- Hangs under a drone's extruder and carries two battery packs, with a robot arm below them. Datum: its middle, x right, y to the rear.
- Above: the extruder's holder, within x = ±30.5, with M3 threads at (±22, ±50).
- Two trays on top, one each side, for packs of 48 x 110 mm and 0.55 kg centred at x = ±72. Their M3 holes are at (±52, ±30) and (±108, ±40).
- Straps, 20 mm wide, pass down both sides of each pack.
- Three M3 posts for the arm below, on a 60 mm radius at 30, 150 and 270°.
- A regulator, 20 x 40 mm, is taped underneath at (-68, -42).
- A driver must reach screws above at (±39.5, ±66) from below.
- Lowered legs pass at x = ±127.
- A hard landing makes each pack pull with 20 N.
- Two a year.

Everything here bolts to one plane, so a flat laser-cut plate is enough: 234 x 132 x 1.5 mm. Its ends stay 10 mm inside the lowered legs.

The packs hang outboard of the holder's screws by 50 mm. In a hard landing that is 20 N x 50 mm = 1 N m. Beside the middle window about 49 mm of width is left at those screws, which gives 54 MPa. I choose 7075-T6 so that a landing several times harder still doesn't leave the plate bent.

Weight comes out where little is attached: a 74 x 76 mm window in the middle, three of 34 x 38 mm under the packs, and a long slot near each end. The fourth window is left out, because the regulator needs that metal for its tape.

Each strap has two slots, 3 x 25 mm, right beside the pack, so it pulls straight down. Half-round notches of 10 mm in the front and rear edges let the driver past to the screws above.

CAD program (CadQuery, mm):

```python
"""Carrier."""

import math
import cadquery as cq

M3_CLEAR = 3.4
PLATE = 1.5
HANGER_Y = 66
PINCH_X = 39.5
HOLDER_FEET = (44, 100)
CARRIER, CARRIER_CORNER, CARRIER_WINDOW, TRAY_WINDOW, TRAY_WINDOW_AT = (234, 132), 4, (74, 76), (34, 38), (74, 35)
CARRIER_SLOT, CARRIER_NOTCH = (62, 10), 10  # the driver reaches the hangers' pinch screws through the notches
WINDOW_CORNER = 14
BATTERY = (48, 110, 65)
BATTERY_X = 72
TRAY_SCREWS = (108, 40)
STRAP_T = 1.2
STRAP_SLOT = (3, 22)
POST_R = 60
POST_ANGLES = (30, 150, 270)


def polar(radius, angle):
    return radius * math.cos(math.radians(angle)), radius * math.sin(math.radians(angle))


def corners(width, height, x=0, y=0):
    """The four places of a rectangular pattern about x, y."""
    return [(x + i * width / 2, y + j * height / 2) for i in (-1, 1) for j in (-1, 1)]


def span(size, middle=0):
    return middle - size / 2, middle + size / 2


PINCH_HOLES = corners(2 * PINCH_X, 2 * HANGER_Y)
POST_HOLES = [polar(POST_R, angle) for angle in POST_ANGLES]
TRAY_INNER_HOLES = [(POST_HOLES[0][0], side * POST_HOLES[0][1]) for side in (1, -1)]
TRAY_OUTER_HOLES = [(TRAY_SCREWS[0], side * TRAY_SCREWS[1]) for side in (1, -1)]
STRAP_X = span(BATTERY[0] + STRAP_T, BATTERY_X)

window = cq.Workplane("XY").rect(*CARRIER_WINDOW).extrude(PLATE).edges("|Z").fillet(WINDOW_CORNER)
tray_windows = (
    cq.Workplane("XY")
    .pushPoints(corners(*(2 * v for v in TRAY_WINDOW_AT))[1:])  # none over the servo regulator
    .rect(*TRAY_WINDOW)
    .extrude(PLATE)
    .edges("|Z")
    .fillet(CARRIER_CORNER)
)

carrier = (
    cq.Workplane("XY")
    .rect(*CARRIER)
    .extrude(PLATE)
    .edges("|Z")
    .fillet(CARRIER_CORNER)
    .cut(window)
    .cut(tray_windows)
    .pushPoints([(side * TRAY_SCREWS[0], 0) for side in (-1, 1)])
    .slot2D(*CARRIER_SLOT, angle=90)
    .cutBlind(PLATE)
    .pushPoints(PINCH_HOLES)
    .circle(CARRIER_NOTCH / 2)
    .cutBlind(PLATE)
    .pushPoints([(side * x, 0) for side in (-1, 1) for x in STRAP_X])
    .slot2D(STRAP_SLOT[1] + STRAP_SLOT[0], STRAP_SLOT[0], angle=90)
    .cutBlind(PLATE)
    .pushPoints([*corners(*HOLDER_FEET), POST_HOLES[2], *[(side * x, y) for side in (-1, 1) for x, y in TRAY_INNER_HOLES + TRAY_OUTER_HOLES]])
    .circle(M3_CLEAR / 2)
    .cutBlind(PLATE)
)

result = carrier
```
